Keeps the windings of a four-tooth fan stator off the iron. Datum: the end face of the stack, and its axis.
- Stack: 8 mm tall, bore 8.65 mm on an 8.6 mm tube, yoke 11.2 mm, teeth 2.6 mm wide, pole shoes from 7.7 to 9 mm radius, slot mouths 1.4 mm. Pegs 1 mm across stand 0.25 mm out of one end, at 5.4 mm radius on the teeth.
- Coils: wire of 0.18 or 0.21 mm, needle wound, piled up to 2.4 mm above the stack. They must not touch the shoes.
- Circuit board: 2.6 mm from one end of the stack. Two 0.6 mm pins, at 6.8 mm radius and ±45° from a tooth, join coil and board and need a firm hold.
- Rotor: 4.3 mm from the other end.
- UL 94 V-0, motor heat.
- Both ends of two motors are covered: 1,200,000 a year.

One shape serves both ends of the stack, so one mould makes all 1.2 million. It is PA6 V0, injection moulded and parted at the face that lies on the iron.

A 0.6 mm plate covers yoke and teeth. From it, liners of about the same thickness run 3.95 mm into the slots and meet the opposite piece at mid-height. A gap of 0.1 mm stays between them, where only the wire's enamel insulates.

The collar is 2.6 mm high, so it also sets the board's distance. Four guards of the same height stand in front of the shoes and hold the turns back. The gaps between them, 4.2 mm wide, let the needle through.

Two posts, 1.6 mm across and 1.8 mm high, have 0.55 mm holes that grip the 0.6 mm pins. The plate alone holds a post too weakly, through a neck 1.1 mm wide and 0.6 mm thick. Even 10 N on a pin, 0.57 mm out from the neck, bends it with 10 × 0.57 / (1.1 × 0.6² / 6) = 86 MPa, and PA6 bears about 70 MPa at best. So a web, 1.6 mm wide and 1.8 mm high, ties each post to the collar. There the pin is 0.8 mm out, and the same 10 N makes only 10 × 0.8 / (1.6 × 1.8² / 6) = 9 MPa. The web is no wider or higher than the post, so it takes no room from the wire. Four pockets, 1.1 mm across and 0.3 mm deep, clear the stack's pegs.

CAD program (CadQuery, mm):

```python
"""Insulator. An end plate with a collar, two posts for terminal pins, and four guards that hold the turns off the shoes; its liners cover yoke and teeth to the middle of the stack."""

from math import cos, radians, sin, tan
import cadquery as cq

PLAY = 0.1
FIT = 0.2
TUBE_D = 8.6
TERMINAL_D = 0.6
TERMINAL_R = 6.8
TERMINAL_ANGLES = (-45, 45)
POST_D = 1.6
POST_H = 1.8
POLES = 4
STATOR_D = 18
YOKE_D = 11.2
TOOTH_W = 2.6
SHOE_T = 1.3
SLOT_W = 1.4
LAMINATION_T, LAMINATIONS, PEG_D, PEG_H, PEG_R = 0.5, 16, 1, 0.25, 5.4
LINER_T = 0.6
SHOE_CLEAR = 0.3
COLLAR_H = 2.6
GUARD_GAP = 4.2
STACK_H = LAMINATIONS * LAMINATION_T
DRAFT = 0.5


def polar(r, angle):
    return r * cos(radians(angle)), r * sin(radians(angle))


def winding_room(off_teeth=0, off_shoes=0):
    """The slots, less a margin along yoke and teeth, and one along the pole shoes."""
    tooth_w = TOOTH_W + 2 * off_teeth
    return (
        cq.Sketch()
        .circle(STATOR_D / 2 - SHOE_T - off_shoes)
        .circle(YOKE_D / 2 + off_teeth, mode="s")
        .rect(2 * STATOR_D, tooth_w, mode="s")
        .rect(tooth_w, 2 * STATOR_D, mode="s")
    )


def slot_mouths(width, z=0, start=TERMINAL_R):
    return (
        cq.Workplane("XY", origin=(0, 0, z))
        .polarArray((start + STATOR_D) / 2, 180 / POLES, 360, POLES)
        .rect(STATOR_D - start, width)
        .extrude(COLLAR_H)
    )


def drafted_slot(top, bottom, depth):
    """The slot in the first quadrant, from its outline at the plate down to the one at its far end."""
    upper, lower = [
        max(room, key=lambda f: f.Center().x + f.Center().y).outerWire() for room in (top, bottom)
    ]
    return cq.Workplane(obj=cq.Solid.makeLoft([upper, lower.translate(cq.Vector(0, 0, -depth))], True))


lined = LINER_T + PLAY / 2

# Yoke, teeth and pole shoes
insulator = (
    cq.Workplane("XY")
    .circle((STATOR_D - SHOE_T) / 2)
    .circle((TUBE_D + FIT) / 2)
    .extrude(COLLAR_H)
    .cut(cq.Workplane("XY").placeSketch(winding_room(lined, SHOE_CLEAR)).extrude(COLLAR_H))
    .cut(slot_mouths(2 * SLOT_W))
)

# Room for the turns between collar and guards
insulator = insulator.cut(
    cq.Workplane("XY", origin=(0, 0, LINER_T))
    .circle(STATOR_D / 2 - SHOE_T - SHOE_CLEAR)
    .circle(YOKE_D / 2 + LINER_T - FIT)
    .extrude(COLLAR_H)
).cut(slot_mouths(GUARD_GAP, LINER_T))

# Liners
liner_h = (STACK_H - PLAY) / 2
shrink = liner_h * tan(radians(DRAFT))
growth = STACK_H / 2 * tan(radians(DRAFT))
liner = drafted_slot(
    winding_room(PLAY / 2, PLAY / 2).vertices().fillet(LAMINATION_T / 2),
    winding_room(PLAY / 2 + shrink, PLAY / 2 + shrink).vertices().fillet(LAMINATION_T / 2 - shrink),
    liner_h,
).cut(drafted_slot(winding_room(lined), winding_room(lined - growth, -growth), STACK_H / 2))
for k in range(POLES):
    insulator = insulator.union(liner.rotate((0, 0, 0), (0, 0, 1), k * 360 / POLES))

# Terminal posts, each with a web that runs into the collar
for angle in TERMINAL_ANGLES:
    post = (
        cq.Workplane("XY", origin=((TERMINAL_R + YOKE_D / 2) / 2, 0, 0))
        .slot2D(TERMINAL_R - YOKE_D / 2 + POST_D, POST_D)
        .extrude(POST_H)
    )
    insulator = insulator.union(post.rotate((0, 0, 0), (0, 0, 1), angle))
pins = cq.Workplane("XY").pushPoints([polar(TERMINAL_R, angle) for angle in TERMINAL_ANGLES])
insulator = insulator.cut(pins.circle((TERMINAL_D - PLAY / 2) / 2).extrude(POST_H))

# Peg holes
insulator = insulator.cut(
    cq.Workplane("XY")
    .polarArray(PEG_R, 0, 360, POLES)
    .circle((PEG_D + PLAY) / 2)
    .extrude(PEG_H + PLAY / 2)
)

result = insulator
```
